A survey boat's foredeck is 1.6 mm ASA sheet, too thin to hold screws or to stay flat against a gasket. We need something under it that does both around the service hatch.

Positions are x forward from the transom and y from the centre line. The deck opening runs from x 368, where it is 96 mm wide, to x 524, where it is 82 mm wide, with 8 mm corners. The hatch runs from x 357 (122 mm wide) to x 535 (106 mm wide). Its eight M3 screws are at x 370, y ±54; x 446, y ±51; x 520, y ±47.5; and on the centre line at x 362 and 530. Each pulls up about 40 N to squeeze the gasket. The hatch will be opened many times, and water that creeps down a screw must not reach the hull. One per boat, 20 boats a year.

Eight threads, a stiff ring and closed screw holes are wanted in one piece. Sintered PA12 gives all three without a tool; a flat plywood ring would need separate blocks under every screw.

The ring is 3 mm thick and follows the hatch outline outside and the deck opening inside, so it backs the whole gasket and has a broad face to bond to the deck. The longest span between screws is 76 mm. A rib 2 mm wide and 4 mm deep runs round the opening to stop the edge bowing down between them.

Threads cut in nylon would wear with repeated opening, so each screw gets a heat-set brass insert. Its boss is 8.5 mm across and 9.5 mm deep from the top face. The hole is 4 mm across and 7.5 mm deep, which leaves a 2 mm floor: water that follows a screw stops there.

CAD program (FreeCAD, mm):

```python
"""Fore hatch frame. Bonded under the deck round the opening, with a boss for each insert."""

import math

import FreeCAD as App
import Part
from FreeCAD import Vector

SIDES = (-1, 1)  # starboard, port
DOWN = Vector(0, 0, -1)
INSERT_HOLE, INSERT_BOSS = (4, 7.5), (8.5, 9.5)  # diameter and depth for M3 heat-set inserts
HATCH_PLAN = [(357, 61), (535, 53)]
FORE_OPENING = [(368, 48), (524, 41)]
HATCH_SIDE_SCREWS, HATCH_END_SCREWS = [(370, 54), (446, 51), (520, 47.5)], [(362, 0), (530, 0)]  # the last keep the gasket squeezed across the ends
HATCH_R = 8
FRAME_T = 3
FRAME_RIB = (2, 4)


def both_sides(points):
    return [(x, s * y) for x, y in points for s in SIDES]


def cylinders(points, way, d, length):
    return [Part.makeCylinder(d / 2, length, p, way) for p in points]


def plan(half, radius=HATCH_R):
    """A face that is the same on both sides of the centre line."""
    corners = [Vector(x, -y, 0) for x, y in half] + [Vector(x, y, 0) for x, y in half[::-1]]
    arcs = []
    for i, corner in enumerate(corners):
        back = (corners[i - 1] - corner).normalize()
        ahead = (corners[(i + 1) % len(corners)] - corner).normalize()
        angle = back.getAngle(ahead) / 2
        reach = radius / math.tan(angle)
        middle = (back + ahead).normalize() * (radius / math.sin(angle) - radius)
        arcs.append((corner + back * reach, corner + middle, corner + ahead * reach))
    edges = []
    for i, arc in enumerate(arcs):
        edges.append(Part.Arc(*arc).toShape())
        edges.append(Part.LineSegment(arc[2], arcs[(i + 1) % len(arcs)][0]).toShape())
    return Part.Face(Part.Wire(edges))


HATCH_SCREWS = both_sides(HATCH_SIDE_SCREWS) + HATCH_END_SCREWS

plate = plan(HATCH_PLAN).extrude(Vector(0, 0, FRAME_T))

# a rib round the opening
rib = plan(FORE_OPENING).makeOffset2D(FRAME_RIB[0]).extrude(DOWN * FRAME_RIB[1])

opening = plan(FORE_OPENING)
opening.translate(Vector(0, 0, -FRAME_RIB[1] - 1))
opening = opening.extrude(Vector(0, 0, FRAME_RIB[1] + FRAME_T + 2))

seats = [Vector(x, y, FRAME_T) for x, y in HATCH_SCREWS]
frame = plate.fuse([rib] + cylinders(seats, DOWN, *INSERT_BOSS))
frame = frame.cut([opening] + cylinders(seats, DOWN, *INSERT_HOLE))

result = frame.removeSplitter()
Part.show(result)
```
